Fresh air enters a drying oven from behind. It needs a duct from the rear cover, through the insulation, into the hot chamber.

- Datum: the duct's axis and the inner face of the chamber's back plate; distances run rearward.
- Back plate: 1 mm stainless sheet with a 35.2 mm hole. The joint must be airtight, so that no chamber air gets into the insulation, and nothing may project into the chamber.
- Inner wall: a 41 mm hole at 52 mm, which the duct must not touch.
- Rear cover: its sheet lies from 143 to 144 mm. A silicone membrane there seals on a 35 mm round duct and ends at 146 mm.
- A guard closes the way at 164 mm; air needs room to turn in front of it.
- Temperature: up to 300 °C at the plate; the cover stays near room temperature. At 250 °C the duct should carry less than 5 W to the cover.
- Moist air can condense at the cool end.
- 1,500 a year.

The membrane and the back plate both ask for a 35 mm round, so a length of standard tube does the whole job, sawn square and without further features.

I take 304 with a 1 mm wall. It matches the 1 mm back plate, so both edges melt evenly in the weld, and it doesn't rust where moisture condenses. It is also a poor conductor. The wall's section is π × 34 × 1 = 107 mm², and from plate to cover it carries at most 16 × 107×10⁻⁶ × 225/0.142 = 2.7 W. Mild steel, at about 50 W/m·K, would carry over 8 W into the cover and its membrane.

The tube is 147 mm long. Its front end is flush with the plate's inner face. The rear end stands 1 mm beyond the membrane's rim, so the seal sits fully on the tube, and 17 mm remain to the guard for air to turn in. At the inner wall there are 3 mm all round. The bore is 33 mm.

CAD program (build123d, mm):

```python
"""Inlet tube."""

from build123d import *

T = 1
DEPTH = 618
FRONT_Y = -67
DOOR_T = 49
DOOR_BACK = FRONT_Y + DOOR_T
CHAMBER_D = 440
BAFFLE_Y = DOOR_BACK + T + CHAMBER_D
STANDOFF = 51
LINER_Y = BAFFLE_Y + T + STANDOFF
TUBE_D = 35
TUBE_END = DEPTH + 4
ON = (Align.CENTER, Align.CENTER, Align.MIN)
CUT = Mode.SUBTRACT


def rod(d, low, high, mode=Mode.ADD):
    with Locations((0, 0, low)):
        Cylinder(d / 2, high - low, align=ON, mode=mode)


with BuildPart() as tube:
    rod(TUBE_D, 0, TUBE_END - LINER_Y)
    rod(TUBE_D - 2 * T, 0, TUBE_END - LINER_Y, CUT)

result = tube.part
```
